Open-topped case of a toy quadcopter's clip-in battery, 400,000 a year. Datum: x from the centreline, y back from the case's front, z up from the ground on which the aircraft stands. The case's underside is at z = 2.6.

- Contents: pouch cell with its circuit, 20 x 31.5 x 7.5 mm, which warms and may swell. Foam tape, 16 x 11 x 0.5 mm, sticks it to the case's floor. Two-pole socket at x = -6, z = 11.4, with a flange 7.6 mm wide and 2 mm thick. A lid, notched 8.2 x 4.4 mm at the front for the plug's shroud, closes it for good.
- The aircraft's plug enters from the front in a 7.8 x 4.4 mm shroud, 4.2 mm deep.
- Bay: four ledges, x = ±12.4 to ±13.6, centred on y = 7 and 22, each 4.4 mm long, tops at z = 14.5. The ceiling is at z = 16.
- Two fixed catches: inner faces at x = ±14.5, front faces at y = 32.5, from z = 12.5 to 16.
- It lifts in, slides forward about 5 mm and holds. Finger and thumb free it with a few newtons.

Springy latches and a lid fixed for good both suit ABS: it flexes, and it welds by ultrasound. The case is injection moulded, 24.4 x 46 mm.

Its side walls stand on above the lid's seat as rails up to z = 15.8. They carry four ramped lugs, 1.2 mm out, which slide onto the ledges. Each latch is a 1.1 mm thick, 7 mm high arm rooted at the rear, 1 mm off the wall. Its square-backed barb overlaps the catch by 0.6 mm. Freeing it bends about 11 mm of arm: strain 1.5 x 1.1 x 0.6 / 10.9² = 0.8%. The arm reaches below the catch, where the fingers press.

The floor has 48 slots for heat, a shallow thumb panel and a lip at the rear. The cell rests above the floor and has about 1 mm to the lid's seat. A bulkhead and a rib trap the socket's flange, and a port in the front wall admits the shroud.

The model, in CadQuery:

```python
"""Battery case."""

import math
import cadquery as cq

DRAFT = 1  # on plastic walls
WALL = 1
PLUG = (-6, -15.9)
PIN_Z = 11.4
SHROUD = (7.8, 5.6, 4.4)
BATTERY_W = 24.4
BATTERY_L = 46
BATTERY_R = 2.2
BATTERY_DRAFT = 2
BATTERY_EDGE_R = 1.5
BATTERY_Z, LID_SEAT_Z, RAIL_Z, RAIL_T, RAIL_SHORT = 2.6, 12.9, 15.8, 0.9, 1.4
LID_SEAT_W = 0.6
VENT, VENT_COLUMNS, VENT_PITCH, VENT_FIELDS = (1.2, 3), 8, (2.5, 4.2), (9.5, 25)
THUMB_PANEL, THUMB_PANEL_Y = (17, 9.5, 0.3), 37.7  # sunk between the vents and the lip
GRIP_LIP, GRIP_DIP = (1.4, 1.4), 1  # thickness and height of the thumb lip; its hollow
LUGS = (7, 22)
LUG = (1.2, 4.4, 1.2)
RAMP_H = 0.6
RAMP = 30
LATCH_Y, LATCH_GAP, LATCH_T, LATCH_H = 30, 1, 1.1, 7  # one each side; 3 N from finger and thumb, below the catches, frees them
BARB, BARB_L, BARB_LEAD = 0.8, 2.4, 30  # its back is square
CELL_BOARD = (18.5, 4.5, 3.6)
CELL_Y = 12.7
TAPE = (16, 11, 0.5)
CELL_Z = BATTERY_Z + WALL + THUMB_PANEL[2] + TAPE[2]
SOCKET_NOSE = (6.2, 4.8, 3)
SOCKET_FLANGE = (7.6, 2)
SOCKET_Y = 0.8
SOCKET_REAR, PORT_W, PORT_L = SOCKET_Y + SOCKET_NOSE[1] + SOCKET_FLANGE[1], SHROUD[0] + 0.4, 4.4  # the port takes the plug's shroud


def block(x0, x1, y0, y1, z0, z1, radius=0.0, angle=DRAFT):
    """A rib, wall or pocket with that outline at z0, drafted toward z1."""
    outline = cq.Sketch().rect(x1 - x0, y1 - y0)
    if radius:
        outline = outline.vertices().fillet(radius).reset()
    return (
        cq.Workplane("XY", origin=((x0 + x1) / 2, (y0 + y1) / 2, z0))
        .placeSketch(outline)
        .extrude(z1 - z0, taper=angle)
    )


RAIL_X, PORT_Z, SOCKET_Z = BATTERY_W / 2 - RAIL_T, PIN_Z - SHROUD[2] / 2 - 0.2, PIN_Z - SOCKET_NOSE[2] / 2


def battery_room():
    """Inside the case, below the lid's seat."""
    w, end = RAIL_X - LID_SEAT_W, WALL + 0.2
    room = block(-w, w, end, BATTERY_L - end, LID_SEAT_Z, BATTERY_Z + WALL, 0.9, DRAFT / 2)
    return room.faces("<Z").edges().fillet(0.5)


def latch_side():
    """Lugs and sprung latch of one side."""
    side_x = BATTERY_W / 2
    x0, x1, root = side_x + LATCH_GAP, side_x + LATCH_GAP + LATCH_T, BATTERY_L - RAIL_SHORT
    lead = (BARB + 0.2) / math.tan(math.radians(BARB_LEAD))
    latch = (
        cq.Sketch()
        .polygon([
            (x0, LATCH_Y), (x1 - 0.2, LATCH_Y), (x1 + BARB, LATCH_Y + lead), (x1 + BARB, LATCH_Y + BARB_L),
            (x1, LATCH_Y + BARB_L), (x1, root - 0.8), (x1 - 0.8, root), (side_x - 1, root),
            (side_x - 1, root - 1.3), (x0, root - 1.3), (x0, LATCH_Y),
        ])
        .vertices(cq.selectors.NearestToPointSelector((x0, root - 1.3, 0)))
        .fillet(0.4)
        .reset()
    )
    half = cq.Workplane("XY", origin=(0, 0, RAIL_Z)).placeSketch(latch).extrude(-LATCH_H, taper=DRAFT / 2)

    run, face = RAMP_H / math.tan(math.radians(RAMP)), RAIL_Z - LUG[2]
    for y in LUGS:
        end, nose = y + LUG[1] / 2, y - LUG[1] / 2
        half = half.union(
            cq.Workplane("YZ", origin=(side_x - 0.5, 0, 0))
            .polyline([(end, RAIL_Z), (nose, RAIL_Z), (nose, face + RAMP_H), (nose + run, face), (end, face)])
            .close()
            .extrude(LUG[0] + 0.5)
        )
    return half


def make_battery_case():
    side_x, floor_z = BATTERY_W / 2, BATTERY_Z + WALL
    case = block(-side_x, side_x, 0, BATTERY_L, RAIL_Z, BATTERY_Z, BATTERY_R, BATTERY_DRAFT)
    case = case.faces("<Z").edges().fillet(BATTERY_EDGE_R)

    # thumb lip, hollowed toward its middle
    w, top = side_x - 1.5, BATTERY_Z - GRIP_LIP[1]
    case = case.union(
        cq.Workplane("XZ", origin=(0, BATTERY_L - 1.1, 0))
        .moveTo(-w + 0.3, top)
        .lineTo(-w, floor_z + 0.2)
        .lineTo(w, floor_z + 0.2)
        .lineTo(w - 0.3, top)
        .threePointArc((0, top + GRIP_DIP), (-w + 0.3, top))
        .close()
        .extrude(GRIP_LIP[0])
    )

    # the walls stop at the lid's seat, all round; outside it the side walls stand on as rails
    for y in (0, BATTERY_L):
        case = case.cut(block(-BATTERY_W, BATTERY_W, y - RAIL_SHORT, y + RAIL_SHORT, RAIL_Z, LID_SEAT_Z, angle=0))
    half = latch_side()
    case = case.union(half).union(half.mirror("YZ"))
    case = case.cut(block(-RAIL_X, RAIL_X, -1, BATTERY_L + 1, RAIL_Z, LID_SEAT_Z, angle=0))
    case = case.cut(battery_room())

    # the floor steps up over the thumb panel, and takes the cell's tape
    wide, long, deep = THUMB_PANEL
    step = block(-wide / 2 - WALL, wide / 2 + WALL, -long / 2 - WALL, long / 2 + WALL, floor_z, floor_z + deep, 1, 20)
    panel = block(-wide / 2, wide / 2, -long / 2, long / 2, BATTERY_Z, BATTERY_Z + deep, 1, 20)
    case = case.union(step.translate((0, THUMB_PANEL_Y, 0))).cut(panel.translate((0, THUMB_PANEL_Y, 0)))

    rest_y = CELL_Y + CELL_BOARD[1] + 0.4  # a rib under the cell's front end
    case = case.union(block(-wide / 2, wide / 2, rest_y, rest_y + WALL, floor_z, CELL_Z))

    for y in VENT_FIELDS:
        case = case.cut(
            cq.Workplane("XY", origin=(0, y, BATTERY_Z))
            .rarray(*VENT_PITCH, VENT_COLUMNS, 3)
            .slot2D(VENT[1], VENT[0], 90)
            .extrude(WALL)
        )

    # the socket's flange lies between a bulkhead and a rib
    x = PLUG[0]
    case = case.union(block(0.3 - RAIL_X, 0, PORT_L, PORT_L + WALL + 0.1, floor_z, LID_SEAT_Z, angle=DRAFT / 2))
    case = case.union(block(x - 0.55, x + 0.55, PORT_L + WALL / 2, SOCKET_REAR + 2, floor_z, LID_SEAT_Z, angle=DRAFT / 2))
    nose_w = SOCKET_NOSE[0] / 2 + 0.1
    case = case.cut(block(x - nose_w, x + nose_w, WALL, SOCKET_REAR + 0.05, LID_SEAT_Z, SOCKET_Z, angle=0))
    port_w = PORT_W / 2 + 0.05
    return case.cut(block(x - port_w, x + port_w, -1, 2, LID_SEAT_Z, PORT_Z))


result = make_battery_case()
```
